Two angular contact bearings, 20 × 37 × 9 mm, carry the elbow of a pod-handling arm. They sit back to back and come paired for 500 N of preload. This ring keeps their inner rings apart on the Ø20 shaft, and a lock nut clamps the stack.

A second ring, Ø32 inside and Ø36.9 outside, separates the outer rings. It will be made as wide as yours, and it turns relative to yours. Any difference between the two widths changes the preload. The shaft has room for up to 2.3 mm between the bearings.

The joint tilts under 23 N m from the pod. It runs in a cleanroom on the bearings' own grease. Yearly need: 150.

What matters here is width, not strength. Even 5 kN of clamping by the lock nut is only 29 MPa on a ring of 174 mm², but a few thousandths of a millimetre between the two spacers would shift the preload. The ring is therefore turned from 303 bar and then ground together with the outer spacer, so both come out equal.

It is 2 mm wide. That sets the two ball rows 11 mm apart and leaves 0.3 of the 2.3 mm free.

The Ø20.1 bore slides over the shaft without steering the ring, so the bearing faces alone align it. The outside is Ø25, which stays on the inner rings and 3.5 mm clear of the outer spacer. Chamfers of 0.2 mm keep burrs off the ground faces. Stainless steel needs no plating, which would upset the width.

CAD program (CadQuery, mm):

```python
"""Elbow inner spacer."""

import cadquery as cq

ELBOW_BEARING, SPACER_T = (20, 37, 9), 2  # 7904 pair, back to back

bore = ELBOW_BEARING[0] + 0.1
d = ELBOW_BEARING[0] + 5
t = SPACER_T
lead = 0.2

result = (
    cq.Workplane("XY")
    .circle(d / 2)
    .circle(bore / 2)
    .extrude(t)
    .edges("%CIRCLE")
    .chamfer(lead)
)
```
